A satellite receiver of about 1.3 kg stands on a steel platform on a tractor's roof, carried by one of these at its left and one at its right. Use the hold-down bolt's axis and the receiver's underside as datum.

- Receiver: two M5 threads, 50 mm inboard of the axis and 22 mm to each side, in flat faces at height 0. Its plastic cover starts at height 0 and is 18.5 mm inboard of the axis.
- Platform: top face at -20 mm, reaching 26 mm outboard. A fixed round M8 nut on the axis, 12.8 mm in diameter, stands 8 mm above it.
- Bolt: M8 x 40 from above, with a 24 mm washer 2 mm thick, tightened to 20 N m.

The receiver must lift off with only the two bolts undone, and may not rock, since it senses tilt. Shocks reach 10 g, outdoors in all weather. 40,000 a year.

The bolt has to be reached beside the cover while the M5 screws sit under it, so the block is a low arm with a taller head outside. The arm's top is at -1.5 mm, clear of the cover; the head stands about 3 mm outboard of it.

A crosspiece 64 mm wide at the inner end spreads the two screws and resists pitching. At 10 g both mounts share only 127 N, so stiffness rules. Two small pads rise to the receiver's faces.

Die-cast A380 gives a shell with 3 mm walls, open below, all holes cored and no machining. Powder coating protects it.

A hollow post carries the bolt's pull to the platform and drops over the nut. It stands 35.5 mm high, so a long piece of bolt stretches and keeps its tension. Its foot is the weak spot: between the nut's clearance and the outside only 1.7 mm remain, about 85 mm². At 20 N m the bolt pulls 12.5 kN, or 147 MPa, close to this alloy's yield of about 160 MPa. The tightening torque must be proved by test.

The part in CadQuery (millimetres):

```python
"""Mount block."""

import math
import cadquery as cq

CAST_FILLET = 0.8
BOLT_X = 121
MOUNT_SCREW_X = 71
MOUNT_SCREWS_Y = (-22, 22)
BLOCK_X, BLOCK_W, BLOCK_TOP, BLOCK_WALL, POST_D, POST_TOP = (105, 145), 30, 6, 3, 20, 15.5
SHOULDER_X, SHOULDER_SLOPE = 135, 35
ARM_W, ARM_TOP, CROSS_L, CROSS_W, POST_SEAT = 23, -1.5, 22, 64, 4.5
PLATFORM_Z = -20
WELD_NUT_D = 13  # the nut's hole in the platform; the nut itself is 12.8


def drafted(radius, start, end, draft=2):
    """A round boss or core pin that narrows from z = start to z = end."""
    height = end - start
    return cq.Solid.makeCone(radius, radius - height * math.tan(math.radians(draft)), height, cq.Vector(0, 0, start))


def inside_corners(part):
    """The sharp edges where two faces meet in a hollow."""
    found = []
    for edge in part.Edges():
        faces = edge.ancestors(part, "Face").Faces()
        middle = edge.positionAt(0.5)
        a, b = faces[0].normalAt(middle), faces[-1].normalAt(middle)
        if a.dot(b) < 0.9 and part.isInside(middle + (a - b).normalized() * 0.05):
            found.append(edge)
    return found


def round_top(body, radius):
    """Fillet every edge of the faces that look up."""
    return body.faces().filter(lambda face: face.normalAt().z > 0.5).edges().fillet(radius)


def mount_body(wall):
    """The mount's outside, or with a wall the room under it; the bolt's axis is x = 0."""
    near, far, shoulder, cross = (x - BOLT_X for x in (*BLOCK_X, SHOULDER_X, MOUNT_SCREW_X))
    outer, inner = 5.5 - wall, 4 + wall
    top_fillet = 0.8 if wall else 2

    head_outline = cq.Sketch().rect(far - near - 2 * wall, BLOCK_W - 2 * wall).vertices().fillet(outer)
    above_shoulder = (
        cq.Workplane("XY")
        .box(BLOCK_W, 2 * BLOCK_W, BLOCK_W, centered=(True, True, False))
        .translate((0, 0, -wall))
        .rotate((0, 0, 0), (0, 1, 0), SHOULDER_SLOPE)
        .translate((shoulder, 0, BLOCK_TOP))
    )
    head = (
        cq.Workplane("XY", origin=((near + far) / 2, 0, PLATFORM_Z))
        .placeSketch(head_outline)
        .extrude(BLOCK_TOP - wall - PLATFORM_Z, taper=2)
        .cut(above_shoulder)
    )

    arm_end = near + 8 - wall
    cross_near, cross_far = cross + CROSS_L / 2 - wall, cross - CROSS_L / 2 + wall
    arm_y, cross_y = ARM_W / 2 - wall, CROSS_W / 2 - wall
    arm_outline = (
        cq.Sketch()
        .polygon([
            (arm_end, -arm_y), (arm_end, arm_y), (cross_near, arm_y), (cross_near, cross_y), (cross_far, cross_y),
            (cross_far, -cross_y), (cross_near, -cross_y), (cross_near, -arm_y), (arm_end, -arm_y),
        ])
        .vertices("not (>X or <X or >Y or <Y)")
        .fillet(inner)
        .reset()
        .vertices(">X or <X or >Y or <Y")
        .fillet(outer)
    )
    arm = (
        cq.Workplane("XY", origin=(0, 0, PLATFORM_Z))
        .placeSketch(arm_outline)
        .extrude(ARM_TOP - wall - PLATFORM_Z, taper=2)
    )
    return round_top(head, top_fillet).union(round_top(arm, top_fillet))


post_section = (
    cq.Sketch()
    .polygon([
        (0, PLATFORM_Z), (POST_D / 2 - 1.2, PLATFORM_Z), (POST_D / 2 - 0.6, BLOCK_TOP - 1), (POST_D / 2 + 1.5, BLOCK_TOP - 1),
        (POST_D / 2 + 1.5, BLOCK_TOP), (POST_D / 2 + 0.2, BLOCK_TOP), (POST_D / 2 - 0.2, POST_TOP), (0, POST_TOP), (0, PLATFORM_Z),
    ])
    .vertices(cq.selectors.BoxSelector((POST_D / 2 - 1, BLOCK_TOP - 0.5, -1), (POST_D / 2 + 1, POST_TOP + 1, 1)))
    .fillet(0.8)
)
post = cq.Workplane("XZ").placeSketch(post_section).revolve(360, (0, 0, 0), (0, 1, 0))

block = (
    mount_body(0)
    .cut(mount_body(BLOCK_WALL))
    .union(post)
    .cut(drafted(WELD_NUT_D / 2 + 0.6, PLATFORM_Z, POST_TOP - POST_SEAT, 1.5))
    .cut(drafted(4.6, POST_TOP - POST_SEAT, POST_TOP))
)
for y in MOUNT_SCREWS_Y:
    screw = cq.Vector(MOUNT_SCREW_X - BOLT_X, y, 0)
    block = block.union(cq.Workplane(obj=drafted(6.5, ARM_TOP - 1, 0, 10).translate(screw)))
    block = block.cut(cq.Workplane(obj=drafted(2.9, ARM_TOP - BLOCK_WALL, 0).translate(screw)))

result = block.newObject(inside_corners(block.solids().val())).fillet(CAST_FILLET)
```
